- Closes the front of a battery box under a drone, stops the sliding battery tray and carries a tracker.
- Datum: the box floor's top, z = 0, on the centre line. The floor runs on under this part.
- Corner pillars: M3 threads at x = ±52, z = 13 and 54. The side boards' outer faces are at x = ±57.5.
- Tray: its shoulders land on the board's inner face. A tongue 30 mm wide, its top at z = 4.4, passes 4 mm further and must be held down and sideways.
- Tracker: 76 × 72 mm, 130 g, centred at z = 44, with M3 ears at x = ±42, z = 42 and 73.
- The strapped battery reaches z = 72; the hull above begins at z = 101.
- Load: the battery's 25 N, pushing forward.
- Outdoors, −10 to 40 °C.
- 2,000 a year.

Everything this board does lies in one plane: two rows of screws, four ears and an opening. A flat sheet cut by laser needs no tool of its own, which suits 2,000 a year. I use 1.5 mm aluminium 6061-T6, tumbled to take off the burrs and painted.

It is 115 mm wide, to cover the edges of the side boards. Its height is 79 mm, which hides the battery and leaves 4.3 mm of metal above the upper tracker holes. The corners are rounded to 3 mm. All eight holes are 3.4 mm, for M3.

The tongue's opening is a notch in the lower edge, 30.6 mm wide and 4.7 mm high. That gives 0.3 mm of play at each side and above. The floor closes it from below, so the notch alone locates the tray's nose, and the metal beside it is the stop.

CAD program (CadQuery, mm):

```python
"""Box front, drawn flat: y is the brief's z, up from the box floor's top. The inner face is at z = 0 here, the outer at z = 1.5."""

import cadquery as cq

M3_CLEAR = 3.4
PLATE_T, BOX_Z, BOX_H, BOX_HALF, BOX_END = 1.5, 297, 79, 56, 130  # inside sizes; BOX_Z is the floor's top, measured from the ground
PILLAR_W = 8
PILLAR_FRONT_ZS = (13, 54)
PILLAR = (BOX_HALF - PILLAR_W / 2, BOX_END - PILLAR_W / 2)
TRAY_T = 2.4
TRAY_PLAY = 0.3
RUNNER_H = 2
TRAY_TONGUE = (30, 4)
TRAY_TOP = RUNNER_H + TRAY_T
TRACKER_Z = BOX_Z + 44
TRACKER_EAR_X = 42
TRACKER_EAR_ZS = (-2, 29)

TRACKER_EARS = [(side * TRACKER_EAR_X, z) for side in (1, -1) for z in TRACKER_EAR_ZS]

# takes the tray's tongue
notch = (
    cq.Workplane("XY")
    .box(TRAY_TONGUE[0] + 2 * TRAY_PLAY, 2 * (TRAY_TOP + TRAY_PLAY), PLATE_T, centered=(True, True, False))
    .edges("|Z")
    .fillet(0.5)
)

board = (
    cq.Workplane("XY")
    .box(2 * (BOX_HALF + PLATE_T), BOX_H, PLATE_T, centered=(True, False, False))
    .edges("|Z")
    .fillet(3)
    .faces(">Z")
    .workplane(origin=(0, 0, 0))
    .pushPoints(
        [(side * PILLAR[0], z) for side in (1, -1) for z in PILLAR_FRONT_ZS]
        + [(x, TRACKER_Z - BOX_Z + z) for x, z in TRACKER_EARS]
    )
    .hole(M3_CLEAR)
    .cut(notch)
)

result = board
```
